- Backbone and cover of a concrete screed's working head. Everything on the head hangs from it.
- Datum: the auger's axis, at mid-length. The auger is 180 mm across; the head is 2,850 mm long.
- Above: M14 bearing bolts, ±68.5 mm fore and aft, ±1,390 mm along; their nuts sit 130 mm over the axis. Tilt sensor: two M4, 58 mm rearward, at −168 and −72 mm along.
- In front, at 130 mm: M8 buffer studs, 32 mm below and 83 mm above the axis, at ±718 and ±802 mm.
- Behind, at 130 mm: 14.8 mm weld-nut collars, 80 mm up, at ±190, ±570 and ±950 mm.
- Concrete pushes with 2,800 N; the head hangs at ±938 mm.
- Wet concrete. 150 a year.

All the mounting faces lie on three sides of the auger, so one folded sheet can carry them: a 260 mm top, a 200 mm front wall and a 97 mm rear wall. Its corners have no long seam to pull the head crooked, and the auger has at least 36 mm of room to the top and to both walls.

S235 at 4 mm is enough against the push. Even with all 2,800 N at mid-span between the hangers, bending puts about 13 MPa on the section, most at the rear wall's lower edge because the walls are unequal, and it gives about 0.1 mm. The sheet weighs some 49 kg. An open channel is weak in twist, so the welded head must close part of it.

The front wall reaches down to 70 mm below the axis because the lower buffers sit there. The rear wall needs to hold only the nuts. Every hole is cut in the flat: 9 mm for the studs, 14.9 mm for the nut collars, 15.5 mm for the bearing bolts. The two M4 threads are tapped.

CAD program (CadQuery, mm):

```python
"""Head beam, drawn where it stands in the machine: the auger's axis lies at x = -658, z = 182, with its mid-length at y = 0. The front is toward -x, and z points up."""

import cadquery as cq

UNIT_SCREWS = (-48, 48)
HEAD_HALF, HEAD_FRONT, HEAD_BACK, HEAD_TOP, HEAD_T = 1425, -788, -528, 312, 4
HEAD_FOOT, HEAD_BACK_FOOT, HEAD_BEND = 112, 215, 6
AUGER_X = (HEAD_FRONT + HEAD_BACK) / 2
PILLOW_Y = 1390
PILLOW_BOLTS = 137
PILLOW_HOLE = 15.5
PLOUGH_BOLTS, PLOUGH_BOLT_Z = (-950, -570, -190, 190, 570, 950), 262
SENSOR_AT = (-600, -120)
HANGER_Y = 760
WALL_BUFFERS = [(y, z) for y in (-42, 42) for z in (150, 265)]
SIDES = (-1, 1)

PILLOW_STUDS = [(AUGER_X + x * PILLOW_BOLTS / 2, s * PILLOW_Y) for s in SIDES for x in SIDES]
WALL_STUDS = [(s * HANGER_Y + y, z) for s in SIDES for y, z in WALL_BUFFERS]
SENSOR_FEET = [(SENSOR_AT[0], SENSOR_AT[1] + y) for y in UNIT_SCREWS]

# The folded sheet: up the back, over the top and down the front, then back along the inner skin
bend_outer = HEAD_BEND + HEAD_T
beam = (
    cq.Workplane("XZ")
    .moveTo(HEAD_BACK, HEAD_BACK_FOOT)
    .lineTo(HEAD_BACK, HEAD_TOP - bend_outer)
    .tangentArcPoint((HEAD_BACK - bend_outer, HEAD_TOP), relative=False)
    .lineTo(HEAD_FRONT + bend_outer, HEAD_TOP)
    .tangentArcPoint((HEAD_FRONT, HEAD_TOP - bend_outer), relative=False)
    .lineTo(HEAD_FRONT, HEAD_FOOT)
    .lineTo(HEAD_FRONT + HEAD_T, HEAD_FOOT)
    .lineTo(HEAD_FRONT + HEAD_T, HEAD_TOP - bend_outer)
    .tangentArcPoint((HEAD_FRONT + bend_outer, HEAD_TOP - HEAD_T), relative=False)
    .lineTo(HEAD_BACK - bend_outer, HEAD_TOP - HEAD_T)
    .tangentArcPoint((HEAD_BACK - HEAD_T, HEAD_TOP - bend_outer), relative=False)
    .lineTo(HEAD_BACK - HEAD_T, HEAD_BACK_FOOT)
    .close()
    .extrude(HEAD_HALF, both=True)
)

top = cq.Workplane("XY", origin=(0, 0, HEAD_TOP))
front = cq.Workplane("YZ", origin=(HEAD_FRONT, 0, 0))
back = cq.Workplane("YZ", origin=(HEAD_BACK, 0, 0))

result = (
    beam
    .cut(top.pushPoints(PILLOW_STUDS).circle(PILLOW_HOLE / 2).extrude(-HEAD_T))
    .cut(top.pushPoints(SENSOR_FEET).circle(4 / 2).extrude(-HEAD_T))
    .cut(front.pushPoints(WALL_STUDS).circle(9 / 2).extrude(HEAD_T))
    .cut(back.pushPoints([(y, PLOUGH_BOLT_Z) for y in PLOUGH_BOLTS]).circle(14.9 / 2).extrude(-HEAD_T))
)
```
